In a small toy car this wall keeps grease in with the gears and hair out, and carries the motor. Datum: drive axle, X forward, Z up; Y from the wheel's mid-plane toward the gears, in mm.
- Wheel: radius 13.1 over the tyre; rim face at Y 2.8; hollow inside, free down to Y 0 between radii 2.1 and 10.2.
- Gears begin at Y 4.25; the case's rim meets the lid at Y 4.1.
- Wheel gear's hub, 3.6 diameter, turns through the lid at (0, 0).
- Motor: can 10 diameter, with flats above and below 8 apart; front face at Y 3.2, boss 4.0 diameter, axis (20.9, 5.6).
- Gear shafts, 1.0 diameter, at (7.53, 2.7) and (14.71, 5.2), near ends at Y 1.5; up to 4 N each.
- 1.4 mm screws: two pass through at (15.1, −2.4) and (27.8, 4.3); one from the case bites at (−3.5, 7.4), tip at Y 1.4.
- Locating pegs, 1.5 diameter: (15.1, −0.2), (30, 4.3).
- 100,000 a year.

Only 1.45 mm lies between the wheel's rim and the gears, so the lid is a flat plate of 0.9 mm: 0.4 mm clear of the wheel and 0.15 mm of the gears.

That is too thin to hold a shaft or a thread. Bosses therefore stand out on the wheel's side, to Y 0.6. Two of them use the wheel's hollow, one for a shaft and one for the screw. Each shaft's hole is 2.6 mm deep and supports it over 2.3 mm, as the first 0.3 mm is a lead-in, and the screw reaches in 2.7 mm, its point included.

The holes for the shafts, the pegs and the motor's boss are in this one piece, so at this end the spacing from motor to shaft to shaft doesn't depend on how parts stack up. Shafts, pegs and motor boss get 0.05 mm of clearance. The wheel gear's hub gets a 4.05 mm hole, because it must turn without touching.

Acetal is stable and unharmed by grease. Plate and bosses lie in one mould half, and the other carries a core pin for each boss.

CAD program (build123d, mm):

```python
"""Gearbox lid. The drive axle, which is the brief's datum, lies at X 15.4, Z -4.3 here; Y is the same."""

import math
from functools import cache
from build123d import *

WALL = 1.2
SKIN_DRAFT = 1.5
DRAFT = 0.6
SLIP = 0.05  # a gearbox hole is this much over the peg or shaft that it locates
RUN = 0.15  # a running bore is this much over its pin
END_PLAY = 0.15  # beside a wheel or gear
LEAD_IN = 0.3
BELLY = -9.8
FLOOR = BELLY + WALL
PIN_D = 1
AXLE = (15.4, -4.3)
HUB_BOSS_D = 3.6
MODULE = 0.4
SHIFT = 0.3
PINION_TEETH, FIRST_TEETH, SECOND_TEETH, WHEEL_TEETH = 9, (22, 12), (26, 10), 30
SMALL_ADDENDUM = 0.45
GEAR_WIDTH, PLANE_GAP, GEAR_BOSS_D, GEAR_BOSS_HIGH, TIP_GAP = 1.4, 0.8, 2.4, 0.25, 0.35
GEAR_LONG = 2 * (GEAR_BOSS_HIGH + GEAR_WIDTH) + PLANE_GAP
SECOND_Z, FIRST_Z, MOTOR_Z = -1.6, 0.9, 1.3
SECOND = (AXLE[0] + math.sqrt((MODULE * (WHEEL_TEETH + SECOND_TEETH[1]) / 2) ** 2 - (SECOND_Z - AXLE[1]) ** 2), SECOND_Z)
FIRST = (SECOND[0] + math.sqrt((MODULE * (SECOND_TEETH[0] + FIRST_TEETH[1]) / 2) ** 2 - (FIRST_Z - SECOND_Z) ** 2), FIRST_Z)
MOTOR_AXIS = (FIRST[0] + math.sqrt((MODULE * (FIRST_TEETH[0] + PINION_TEETH) / 2) ** 2 - (MOTOR_Z - FIRST_Z) ** 2), MOTOR_Z)
SHAFT_Y = 1.5
MOTOR_D = 10
MOTOR_BOSS_D = 4
CASE_WALL = 0.9
LID_Y = 3.2
CASE_Y = LID_Y + CASE_WALL
SHALLOW_Y, DEEP_Y = 6.5, CASE_Y + GEAR_LONG + 2 * END_PLAY  # the case's two floors
PINION_FLOOR_Y = 6.9  # the pinion's pocket is deeper, for the vestige of the gate on its far face
GEARBOX_X, GEARBOX_STEP_X, GEARBOX_BOTTOM = (9.6, 46.9), 32.1, FLOOR + 0.2
BLOCK_TOP, MOTOR_BAY_TOP, MOTOR_BAY_BOTTOM = 5.8, 6.8, -1.6
POST_SCREWS, LID_SCREW, POST_D = [(30.5, -6.7), (43.2, 0)], (11.9, 3.1), 3.1
GEARBOX_PEGS = [(30.5, -4.5), (45.4, 0)]
PEG_D = 1.5
GEARBOX_PILOT_D = 1.15
GEARBOX_CLEAR_D = 1.6
BAY_WALL_HIGH = 3.5


def lean(run, angle=SKIN_DRAFT):
    """How far a drafted face leans over that run."""
    return abs(run) * math.tan(math.radians(angle))


def side_view(y=0):
    """The XZ plane at y; it faces -Y."""
    return Plane.XZ.offset(-y)


def outline(plane, corners, inset=0):
    """A face through corners (u, v) or (u, v, radius)."""
    anticlockwise = sum(a[0] * b[1] - a[1] * b[0] for a, b in zip(corners, [*corners[1:], corners[0]])) > 0
    with BuildSketch(plane) as face:
        Polygon(*[corner[:2] for corner in corners[::1 if anticlockwise else -1]], align=None)
        for u, v, radius in (corner for corner in corners if len(corner) == 3):
            fillet(face.vertices().sort_by_distance((u, v, 0))[0], radius)
        if inset:
            offset(amount=-inset, kind=Kind.INTERSECTION)
    return face.sketch


def standing(root, tip):
    """The place at the root of a feature, with Z toward its tip, and the feature's height."""
    run = Vector(tip) - Vector(root)
    return Plane(root, x_dir=(0, 1, 0) if run.X else (1, 0, 0), z_dir=run).location, run.length


def post(root, tip, d, draft=DRAFT):
    """A round post or core pin of diameter d at its root."""
    place, high = standing(root, tip)
    with BuildPart() as part:
        with BuildSketch():
            Circle(d / 2)
        extrude(amount=high, taper=draft)
    return place * part.part


def pin_hole(mouth, floor, d, draft=0):
    """A bore with a lead-in at its mouth."""
    place, deep = standing(mouth, floor)
    with BuildPart() as part:
        section = [(0, 0), (d / 2 + 0.6 * LEAD_IN, 0), (d / 2, LEAD_IN), (d / 2 - lean(deep, draft), deep), (0, deep)]
        revolve(outline(Plane.XZ, section), Axis.Z)
    return place * part.part


def about(middle, size):
    return middle - size / 2, middle + size / 2


def on_shaft(centre, y):
    return centre[0], y, centre[1]


def tip_radius(teeth, shift):
    """A small gear's teeth are cut back, to keep a land."""
    return MODULE * teeth / 2 + min(MODULE * (1 + shift), SMALL_ADDENDUM)


POCKETS = [(centre, tip_radius(teeth, shift) + TIP_GAP, floor) for centre, teeth, shift, floor in (
    (AXLE, WHEEL_TEETH, -SHIFT, SHALLOW_Y), (SECOND, SECOND_TEETH[0], -SHIFT, DEEP_Y), (FIRST, FIRST_TEETH[0], -SHIFT, SHALLOW_Y),
    (FIRST, FIRST_TEETH[1], SHIFT, DEEP_Y), (MOTOR_AXIS, PINION_TEETH, SHIFT, PINION_FLOOR_Y))]


def gearbox_side(y):
    """The lid's plate: a block beside the wheel, and a band at the motor."""
    (rear, front), motor_x = GEARBOX_X, about(MOTOR_AXIS[0], MOTOR_D)
    knee_x, knee_z = GEARBOX_STEP_X + WALL, FLOOR + BAY_WALL_HIGH + LEAD_IN
    return outline(side_view(y), [(rear, GEARBOX_BOTTOM, 1), (GEARBOX_STEP_X, GEARBOX_BOTTOM, 1), (GEARBOX_STEP_X, knee_z), (knee_x, knee_z + WALL), (knee_x, MOTOR_BAY_BOTTOM),
                                  (front, MOTOR_BAY_BOTTOM, 1), (front, -MOTOR_BAY_BOTTOM, 1), (motor_x[1] + 2, -MOTOR_BAY_BOTTOM, 1), (motor_x[1] - 1, MOTOR_BAY_TOP, 1),
                                  (motor_x[0], MOTOR_BAY_TOP), (motor_x[0] - 1, BLOCK_TOP), (rear, BLOCK_TOP, 1)])


@cache
def make_gearbox_lid():
    # The wall between gears and wheel; it seats the motor and the near ends of the gear shafts. Its two rear bosses stand in the hollow of the hub
    boss_end = SHAFT_Y - CASE_WALL
    with BuildPart() as lid:
        extrude(gearbox_side(LID_Y), amount=-CASE_WALL)
        add([post(on_shaft(centre, LID_Y), on_shaft(centre, CASE_Y), 2 * (radius + CASE_WALL), 0) for centre, radius, _ in POCKETS])
        add([post(on_shaft(centre, LID_Y), on_shaft(centre, boss_end), d) for centre, d in ((FIRST, GEAR_BOSS_D - 0.1), (SECOND, GEAR_BOSS_D + 0.2), (LID_SCREW, POST_D))])
        add([pin_hole(on_shaft(centre, CASE_Y), on_shaft(centre, SHAFT_Y), PIN_D + SLIP) for centre in (FIRST, SECOND)], mode=Mode.SUBTRACT)
        add(pin_hole(on_shaft(LID_SCREW, CASE_Y), on_shaft(LID_SCREW, boss_end), GEARBOX_PILOT_D, DRAFT), mode=Mode.SUBTRACT)
        for centre, d in ((AXLE, HUB_BOSS_D + 3 * RUN), (MOTOR_AXIS, MOTOR_BOSS_D + SLIP), *[(peg, PEG_D + SLIP) for peg in GEARBOX_PEGS]):
            add(pin_hole(on_shaft(centre, LID_Y), on_shaft(centre, CASE_Y), d), mode=Mode.SUBTRACT)
        add([post(on_shaft(screw, LID_Y), on_shaft(screw, CASE_Y), GEARBOX_CLEAR_D, 0) for screw in POST_SCREWS], mode=Mode.SUBTRACT)
    return lid.part


result = make_gearbox_lid()
```
